One shaft closes all the digits of a prosthetic hand: a gear turns it, and a crank at its end pulls a link. We need 20 a year. Positions are heights z on its axis.

- Link: pivots on a separate 5 mm pin, 7 mm off the axis. It lies at z = 12.5 to 17.5 and pulls with up to 900 N.
- Gear: z = -19 to -14, with a 6 mm square hole. It passes on up to 5.6 Nm and must come off for repair. The shaft is pushed down through it in assembly. Retaining compound then fills the play in the square and keeps the gear from sliding down; a puller breaks it for repair.
- Bearings: a drawn-cup needle bearing for an 8 mm shaft at z = 0 to 8, whose needles run directly on the shaft, and a ball bearing of 5 mm bore at z = -24.5 to -19.5.
- The chassis top is at z = 8.
- A 3 mm round magnet for an angle sensor faces outward opposite the pin, at z = 10.3.

The link pulls beyond the bearings, 11 mm above the middle of the needles. That makes 900 N x 11 mm = 9.9 Nm, or about 200 MPa in the 8 mm shaft. With needles running straight on it, the surface must be hard as well. I choose 42CrMo4, turned, hardened under the needles and ground there to 7.99 mm.

Crank and shaft are one piece, so no joint has to carry torque beside the link. The crank is 4 mm thick and lies between chassis and link, 0.3 mm and 0.2 mm clear. Its eye is reamed to 4.97 mm for a pressed pin.

The gear sits on a milled square of 5.95 mm, where 5.6 Nm gives about 130 MPa of shear. A square comes apart again, which a pressed gear would not do willingly. Everything below it is thinner, down to the 5 mm journal, so the shaft drops through needle bearing and gear from above. A shallow 3.1 mm seat in the crank's edge takes the magnet.

The part in FreeCAD (millimetres):

```python
"""Crankshaft."""

import math
import FreeCAD as App
import Part
from FreeCAD import Vector

DOWN = Vector(0, 0, -1)
LEAD_IN = 0.3

THROW = 7
GLUE = 0.1
PIN_D = 5
MAGNET = 3
MAGNET_SEAT = 0.8
COVER_ROOM_Z = -19.5
WHEEL_Z = (-19, -14)
CRANK_Z = (8.3, 12.3)
WHEEL_SQUARE = 6
SQUARE_PLAY = 0.05
CRANK_HUB_R = 6
EYE_R = 4.7
JOURNAL = 5.008
NEEDLE_JOURNAL = 7.99
CRANK_EYE = 4.97
CRANK_SECTION = [(0, -24.5), (JOURNAL / 2 - LEAD_IN, -24.5), (JOURNAL / 2, -24.5 + LEAD_IN), (JOURNAL / 2, COVER_ROOM_Z),
                 (5.9 / 2, COVER_ROOM_Z), (5.9 / 2, WHEEL_Z[0]),
                 (NEEDLE_JOURNAL / 2 - LEAD_IN, WHEEL_Z[0]), (NEEDLE_JOURNAL / 2, WHEEL_Z[0] + LEAD_IN),
                 (NEEDLE_JOURNAL / 2, CRANK_Z[0]), (0, CRANK_Z[0])]


def polar(r, angle, x=0):
    return Vector(x + r * math.cos(angle), r * math.sin(angle), CRANK_Z[0])


def spin(outline):
    """Revolves an outline of (radius, z) about z."""
    points = [Vector(r, 0, z) for r, z in outline]
    face = Part.Face(Part.makePolygon(points + points[:1]))
    return face.revolve(Vector(0, 0, 0), Vector(0, 0, 1), 360)


def belt(hub_r, eye_r, throw):
    """The outline of a belt laid round the hub and the eye."""
    angle = math.acos((hub_r - eye_r) / throw)
    hub_low, hub_high = polar(hub_r, -angle), polar(hub_r, angle)
    eye_low, eye_high = polar(eye_r, -angle, throw), polar(eye_r, angle, throw)
    return Part.Face(Part.Wire([
        Part.LineSegment(hub_low, eye_low).toShape(),
        Part.Arc(eye_low, polar(eye_r, 0, throw), eye_high).toShape(),
        Part.LineSegment(eye_high, hub_high).toShape(),
        Part.Arc(hub_high, polar(hub_r, math.pi), hub_low).toShape(),
    ]))


crank_height = CRANK_Z[1] - CRANK_Z[0]
crank = belt(CRANK_HUB_R, EYE_R, THROW).extrude(Vector(0, 0, crank_height))
shaft = spin(CRANK_SECTION).fuse(crank).removeSplitter()

# Square for the wheel
side = WHEEL_SQUARE - SQUARE_PLAY
wheel_height = WHEEL_Z[1] - WHEEL_Z[0]
around = Part.makeCylinder(6, wheel_height, Vector(0, 0, WHEEL_Z[0]))
square = Part.makeBox(side, side, wheel_height, Vector(-side / 2, -side / 2, WHEEL_Z[0]))
shaft = shaft.cut(around.cut(square))

# Reamed eye for the pin, with its countersink
eye_top = Vector(THROW, 0, CRANK_Z[1])
sink_r = (PIN_D + 0.6) / 2
shaft = shaft.cut(Part.makeCylinder(CRANK_EYE / 2, crank_height, eye_top, DOWN))
shaft = shaft.cut(Part.makeCone(sink_r, CRANK_EYE / 2, sink_r - CRANK_EYE / 2, eye_top, DOWN))

# Magnet seat, with the drill's point
magnet_d = MAGNET + GLUE
inward = Vector(1, 0, 0)
magnet_at = Vector(-CRANK_HUB_R, 0, sum(CRANK_Z) / 2)
magnet_hole = Part.makeCylinder(magnet_d / 2, MAGNET_SEAT, magnet_at, inward)
drill_point = Part.makeCone(magnet_d / 2, 0, 0.3 * magnet_d, magnet_at + inward * MAGNET_SEAT, inward)
shaft = shaft.cut(magnet_hole.fuse(drill_point))

result = shaft.removeSplitter()
Part.show(result)
```
